A delivery robot's drive wheel and front castor share a rocking block on each side, so that both follow the floor. One design must serve left and right; 2,000 a year.

Positions are from the wheel axle's axis:
- Axle: 17 mm, fixed, with level flats 7.3 mm above and below its axis. It enters from below and is held by a separate clamp with four M5 screws, 7.5 mm either side across and 16 mm fore and aft.
- Pivot: bonded bush, 20 mm outside and 28.5 mm long, 100 mm ahead and 10 mm below.
- Castor arm: flat seat 30 mm above, two M8 screws 76 and 106 mm ahead.
- Spring seat: M4 screw, same level, 30 mm ahead.
- A domed pad presses down 10 mm behind, 22 mm above.
- A brake case begins 15 mm outboard of the block's middle plane.

In a shock the wheel pushes up with 700 N, 58 mm outboard of that plane, and the castor with 350 N, up to 100 mm ahead of the pivot when it has swung forward. The motor's peak torque is 13 N m.

Seats on several levels and a cross bore call for milling, here from 6061-T6 plate. The block is 28 mm wide, which suits the bush and leaves 1 mm to the brake. Both faces are alike, so it fits either side.

The axle lies in a 17.08 mm channel that is open below. Its upper flat bears on the channel's floor, so the wheel's load presses the axle into the block, and the clamp keeps it from tilting. The flats take the motor's torque.

The outline steps down from the 30 mm seat to the low tail under the pad. At the pivot, the castor's shock bends the block with 350 × 100 = 35,000 N mm. Counting only the 30 mm above the bore, and 20 mm of width beside an M8 thread, the modulus is 3,000 mm³ and the stress 12 MPa. The fixings set the sizes, not strength. The M8 threads are 18 mm deep and the M5 threads 16 mm.

The model, in build123d:

```python
"""Carriage. The axle's upper flat bears on the floor of the channel; the clamp stands clear of the block and squeezes the lower flat."""

from build123d import *

CASTOR_H = 100
TYRE_D = 140
AXLE_Z = TYRE_D / 2
ROCKER_W = 28
PIVOT_Z = 60
FRONT_PIVOT_Y = -100
PIVOT_BOSS = 14
ARM_SEAT_Y = 116
ARM_SCREW_Y = (76, 106)
ARM_THREAD = 18
CARRIAGE_Z0, CARRIAGE_KNEE, CARRIAGE_STEP, CARRIAGE_TAIL, TAIL_Z = -7, -50, -16, 24, 22  # from the axle
CLAMP_SCREWS = (7.5, 16)
CLAMP_THREAD = 16
BUSH_D = 20
SEAT_THREAD = 8
SPRING_Y = -30
AXLE_D = 16.98
AXLE_FLATS = 14.6


def rounded(points):
    """A polygon of (x, y) corners; a third number rounds that corner."""
    with BuildSketch() as outline:
        with BuildLine():
            Polyline([p[:2] for p in points], close=True)
        make_face()
        for x, y, radius in (p for p in points if len(p) == 3):
            fillet(outline.vertices().sort_by_distance((x, y, 0))[0], radius)
    face = outline.sketch.face()
    return face if face.normal_at().Z > 0 else -face


def brick(x0, x1, y0, y1, z0, z1):
    return Solid.make_box(abs(x1 - x0), abs(y1 - y0), abs(z1 - z0), Plane((min(x0, x1), min(y0, y1), min(z0, z1))))


def four(x, y):
    return [(-x, -y), (x, -y), (x, y), (-x, y)]


def turned(profile):
    """A round piece from its half section of (radius, z)."""
    with BuildPart() as piece:
        with BuildSketch(Plane.XZ):
            add(rounded(profile))
        revolve(axis=Axis.Z)
    return piece.part


def blind_thread(d, core, deep):
    """A tapped hole from z = 0 upward; its tap drill goes 4 deeper."""
    return turned([(0, 0), (d / 2, 0), (d / 2, deep), (core / 2, deep), (core / 2, deep + 4), (0, deep + 4 + 0.18 * core)])


def cross_bore(d, width):
    """A bore along x, with a lead-in at both ends."""
    half = [(d / 2, width / 2 - 0.5), (d / 2 + 0.5, width / 2), (0, width / 2)]
    return turned(half + [(r, -z) for r, z in reversed(half)]).rotate(Axis.Y, 90)


def carriage_outline():
    """In y and z from the axle: the seat for arm and spring, the pivot's boss, the clamp's face, and the low tail that the domed pad bears on."""
    seat, boss = CASTOR_H - AXLE_Z, PIVOT_Z - PIVOT_BOSS - AXLE_Z
    return rounded([(-ARM_SEAT_Y, seat, 2), (-ARM_SEAT_Y, boss, 13), (FRONT_PIVOT_Y + PIVOT_BOSS, boss, 12), (CARRIAGE_KNEE, CARRIAGE_Z0, 12), (CARRIAGE_TAIL, CARRIAGE_Z0, 2),
                    (CARRIAGE_TAIL, TAIL_Z, 2), (CARRIAGE_STEP + seat - TAIL_Z, TAIL_Z, 10), (CARRIAGE_STEP, seat, 3)])


def rocker(outline, pivot, seat, screws):
    """A block that is alike on both faces, so that it serves either side: seat for the bush, two threads for the arm."""
    with BuildPart() as block:
        with BuildSketch(Plane.YZ):
            add(outline)
        extrude(amount=ROCKER_W / 2, both=True)
        add(Pos(0, *pivot) * cross_bore(BUSH_D, ROCKER_W), mode=Mode.SUBTRACT)
        with Locations([Pos(0, y, seat) * Rot(180, 0, 0) for y in screws]):
            add(blind_thread(8, 6.8, ARM_THREAD), mode=Mode.SUBTRACT)
    return block.part


CARRIAGE_HOLES = (FRONT_PIVOT_Y, PIVOT_Z - AXLE_Z), CASTOR_H - AXLE_Z, [-y for y in ARM_SCREW_Y]

with BuildPart() as block:
    add(rocker(carriage_outline(), *CARRIAGE_HOLES))
    add(brick(-ROCKER_W, ROCKER_W, -AXLE_D / 2 - 0.05, AXLE_D / 2 + 0.05, CARRIAGE_Z0, AXLE_FLATS / 2), mode=Mode.SUBTRACT)
    with Locations([(x, y, CARRIAGE_Z0) for x, y in four(*CLAMP_SCREWS)]):
        add(blind_thread(5, 4.2, CLAMP_THREAD), mode=Mode.SUBTRACT)
    with Locations(Pos(0, SPRING_Y, CASTOR_H - AXLE_Z) * Rot(180, 0, 0)):
        add(blind_thread(4, 3.3, SEAT_THREAD), mode=Mode.SUBTRACT)

result = block.part
```
